- Needed: 400,000 a year, two for each small drone.
- Job: a glowing strip in the hollow flank between two arms, lit by three LEDs.
- Datum: the vertical axis about which the flank curves, z from the ground; mm. The body lies outside the curve.
- Flank wall: outer face at radius 25, 1.1 thick. Its window spans ±32.5°, is open below and ends at z 22.5, with top corners of 0.8 radius.
- Behind the wall a slot from radius 26.1 to 27.4 reaches ±35°. Two lugs at ±24° close its back.
- A lower shell closes the window at z 19.2 after this part is in.
- LEDs: faces 32 from the axis at mid-flank, 9.5 apart in a straight row, z 20.3 to 22.3.

A curved window and a straight row of LEDs mean uneven distances, so the plastic has to do the spreading. I use milky PC, 2.25 mm thick at the lower edge. The strip's ends still get less direct light than its middle and will look dimmer.

The part slides up into the window before the lower shell closes it. Behind the visible strip is a web, 1 mm thick at the lower edge, that runs on to ±34.7°. These ears sit behind the flank's wall, and the lugs stand 0.17 mm behind the web, so the strip can fall neither out nor in.

The strip itself ends at ±32.2°, which leaves 0.13 mm at each side of the lower edge and 0.06 mm more at the top. Its face draws back 0.4 mm toward the top, which frees that side from a cavity parted at the lower edge. Upright, the web's back, the ears' fronts and the ends of strip and ears would drag on the steel over their 3.15 mm; they need about 0.5° of draft. So the web's back and the ears' fronts lean 0.6°, which takes 0.03 mm off each at the top. The ends have room to spare and lean 1.1°, or 0.06 mm. The lower edge keeps its full size. The top corners are rounded 0.8 mm to follow the window.

The part in FreeCAD (millimetres):

```python
"""Side diffuser."""

import math
import FreeCAD as App
import Part
from FreeCAD import Vector

PLAY = 0.15  # between two mouldings, or round a bought part
BAND_LOW = 19.2
BAND_TOP = 22.5
WAIST_R = 25
WEB_T = 1.0
WEB_INSET = 1.25
WINDOW_ANGLE = 32.5
EAR_ANGLE = 35
WINDOW_CORNER = 0.8
FACE_DRAFT, END_DRAFT = 0.01, 0.02  # how far the web's faces and all ends lean, for each mm of height

ORIGIN = Vector(0, 0, 0)
X_AXIS, Z_AXIS = Vector(1, 0, 0), Vector(0, 0, 1)


def turned(profile, angle):
    """A profile of (radius, z) swept about z, by angle to each side of x."""
    points = [Vector(r, 0, z) for r, z in profile]
    face = Part.Face(Part.makePolygon(points + points[:1]))
    face.rotate(ORIGIN, Z_AXIS, -angle)
    return face.revolve(ORIGIN, Z_AXIS, 2 * angle)


def round_ended(profile, angle):
    """The same, with ends that lean in toward the top, and their top corners rounded."""
    ring = turned(profile, angle + 1)
    for way in (1, -1):  # a leaning cut takes the spare degree off each end
        spare = Part.makeBox(40, 5, 8, Vector(0, 0 if way > 0 else -5, -2))
        spare.rotate(ORIGIN, X_AXIS, way * math.degrees(math.atan(END_DRAFT)))
        spare.translate(Vector(0, 0, BAND_LOW))
        spare.rotate(ORIGIN, Z_AXIS, way * angle)
        ring = ring.cut(spare)

    top = max(z for r, z in profile)
    corners = [e for e in ring.Edges
               if isinstance(e.Curve, Part.Line) and abs(e.CenterOfMass.z - top) < 0.001]
    return ring.makeFillet(WINDOW_CORNER, corners)


def make_side_diffuser():
    web, top = WAIST_R + WEB_INSET, BAND_TOP - PLAY
    middle, lean = web + WEB_T / 2, FACE_DRAFT * (top - BAND_LOW)  # the strip runs into the middle of the web
    strip = round_ended([(WAIST_R, BAND_LOW), (middle, BAND_LOW), (middle, top), (WAIST_R + 0.4, top), (WAIST_R + 0.1, BAND_LOW + 1.8)], WINDOW_ANGLE - 0.3)
    ears = round_ended([(web, BAND_LOW), (web + WEB_T, BAND_LOW), (web + WEB_T - lean, top), (web + lean, top)], EAR_ANGLE - 0.3)  # ears behind the wall
    return strip.fuse(ears).removeSplitter()


result = make_side_diffuser()
Part.show(result)
```
